Datum: the flat outer side face of a mower's sealed tub, on the wheel's axis; z points outward.
- Job: hold one wheel's gearmotor on the tub, support its shaft, and keep water out.
- Tub: a 48.2 mm hole on the axis; holes for four 3.9 mm thread-forming screws at ±30 mm fore and aft, ±18 mm up and down.
- Gearmotor: 42 mm case inside the tub, front face at z = 0, with a 25 mm boss 2 mm high. Four M4 threads on a 35 mm circle, at 45 degrees. The 12 mm shaft points outward.
- Wheel: nothing may pass z = 20.
- Load: 88 N across the axis at z = 42.5, the mower's whole weight on one wheel; 4.5 N m peak torque.
- Outside there is rain, mud and wet grass. Inside must stay dry.
- 60,000 a year.

The wheel load makes 88 × 42.5 = 3.7 N m at the tub's face. Over screw rows 36 mm apart that is about 52 N per screw, which suits a 4.5 mm plate in PA6-GF30.

Tub and gearmotor share the plane z = 0, so one moulded face carries all the static seals: a groove for a 50 × 2 O-ring against the tub, and a 0.75 mm recess for a 4 × 1 ring round each M4 screw. A 10 mm spigot centres the mount in the tub's hole and surrounds the motor case.

A nose reaches out to z = 14.5. It holds a 6801 bearing close to the wheel, and a 12 × 22 lip seal outside it. Moulding alone won't hold a bearing fit true to the spigot, so the seat is moulded with 0.25 mm of stock per side and bored to 20.91 mm. Pockets beside the nose leave room for flanged M4 heads.

The model, in build123d:

```python
"""Motor mount. Here z counts from the mower's middle: the tub's face, z = 0 in the brief, is at MOUNT_X = 121. x runs up and down, y fore and aft."""

import math
from build123d import *

AXLE_Z = 106
BIG_CLEAR = 4.5
MOUNT_X, MOUNT_THICK, MOUNT_BORE, MOUNT_SCREWS, BEARING_X = 121, 4.5, 48, (30, 18), 126.5
GEARBOX_D = 42
GEARBOX_PCD = 35


def ring(radius, count, start=0):
    return [polar(radius, start + 360 * k / count) for k in range(count)]


def polar(radius, degrees):
    return (radius * math.cos(math.radians(degrees)), radius * math.sin(math.radians(degrees)))


def slope(degrees):
    return math.tan(math.radians(degrees))


def outline(points, r=0):
    """A flat face inside the points, its corners rounded."""
    face = Face(Wire.make_polygon([(x, y, 0) for x, y in points]))
    face = face if face.normal_at().Z > 0 else Face(Wire.make_polygon([(x, y, 0) for x, y in points[::-1]]))
    return face.fillet_2d(r, face.vertices()) if r else face


def oblong(w, l, r=0, at=(0, 0)):
    return outline([(at[0] + i * w / 2, at[1] + j * l / 2) for i, j in ((-1, -1), (1, -1), (1, 1), (-1, 1))], r)


def drawn(face, z0, z1, draft=0.0):
    """The face, extruded from z0 to z1; it narrows on the way by the draft."""
    if not draft:
        return Solid.extrude(face.moved(Pos(0, 0, z0)), (0, 0, z1 - z0))
    solid = Solid.extrude_taper(face, (0, 0, abs(z1 - z0)), draft)
    return (solid if z1 > z0 else solid.mirror(Plane.XY)).moved(Pos(0, 0, z0))


def pad(w, l, z0, z1, r=0, draft=0.0, at=(0, 0)):
    return drawn(oblong(w, l, r, at), z0, z1, draft)


def peg(d, z0, z1, draft=0.0, at=(0, 0)):
    """A round boss or core pin, d across at z0."""
    base, end = Plane((*at[:2], z0), z_dir=(0, 0, z1 - z0)), d / 2 - abs(z1 - z0) * slope(draft)
    return Solid.make_cone(d / 2, end, abs(z1 - z0), base) if draft else Solid.make_cylinder(d / 2, abs(z1 - z0), base)


def spun(points):
    """The section (radius, z), revolved about z."""
    return Solid.revolve(Face(Wire.make_polygon([(r, 0, z) for r, z in points])), 360, Axis.Z)


def mount_screws():
    return [(i * MOUNT_SCREWS[0], AXLE_Z + j * MOUNT_SCREWS[1]) for i in (1, -1) for j in (1, -1)]


MOUNT_NOSE, BEARING_SEAT, SCREW_SEAL, SCREW_FLANGE = BEARING_X + 9, 20.91, (6.5, 0.75), 9.4


def motor_mount_blank():
    """As it is moulded, with stock in the bearing's seat."""
    face, nose, seat = MOUNT_X + MOUNT_THICK, MOUNT_NOSE, BEARING_SEAT / 2 - 0.25
    holes, gearbox = [(z - AXLE_Z, y) for y, z in mount_screws()], ring(GEARBOX_PCD / 2, 4, 45)
    with BuildPart() as mount:
        add([pad(2 * MOUNT_SCREWS[1] + 11, 2 * MOUNT_SCREWS[0] + 11, MOUNT_X, face, 5.5, 1), peg(MOUNT_BORE + 10, MOUNT_X, face, 1)])
        add(peg(27.2, face, nose, 1))
        add(spun([(GEARBOX_D / 2 + 0.2, MOUNT_X), (MOUNT_BORE / 2 - 0.15, MOUNT_X), (MOUNT_BORE / 2 - 0.25, MOUNT_X - 9), (MOUNT_BORE / 2 - 1, MOUNT_X - 10), (GEARBOX_D / 2 + 0.4, MOUNT_X - 10)]))
        add(spun([(0, MOUNT_X), (12.6, MOUNT_X), (12.55, MOUNT_X + 2.3), (8.9, MOUNT_X + 2.3), (9, BEARING_X), (seat, BEARING_X), (seat, BEARING_X + 4.4),
                  (10.9, BEARING_X + 5.1), (10.95, nose - 0.5), (11.4, nose), (0, nose)]), mode=Mode.SUBTRACT)  # 6801 bearing, 12 x 22 seal
        add(spun([(24.7, MOUNT_X), (27.5, MOUNT_X), (27.4, MOUNT_X + 1.55), (24.8, MOUNT_X + 1.55)]), mode=Mode.SUBTRACT)  # O-ring 50 x 2
        with Locations(*((x, y, face) for x, y in holes + gearbox)):
            Hole(BIG_CLEAR / 2, MOUNT_THICK)
        add([peg(SCREW_SEAL[0], MOUNT_X, MOUNT_X + SCREW_SEAL[1], 0, p) for p in gearbox], mode=Mode.SUBTRACT)  # O-ring 4 x 1 round each screw, on the gearbox
        add([peg(SCREW_FLANGE + 0.3, face, nose, -1, p) for p in gearbox], mode=Mode.SUBTRACT)  # room for the screws' flanges
    return mount.part


with BuildPart() as mount:
    add(motor_mount_blank())
    add(peg(BEARING_SEAT, BEARING_X, MOUNT_NOSE), mode=Mode.SUBTRACT)

result = mount.part
```
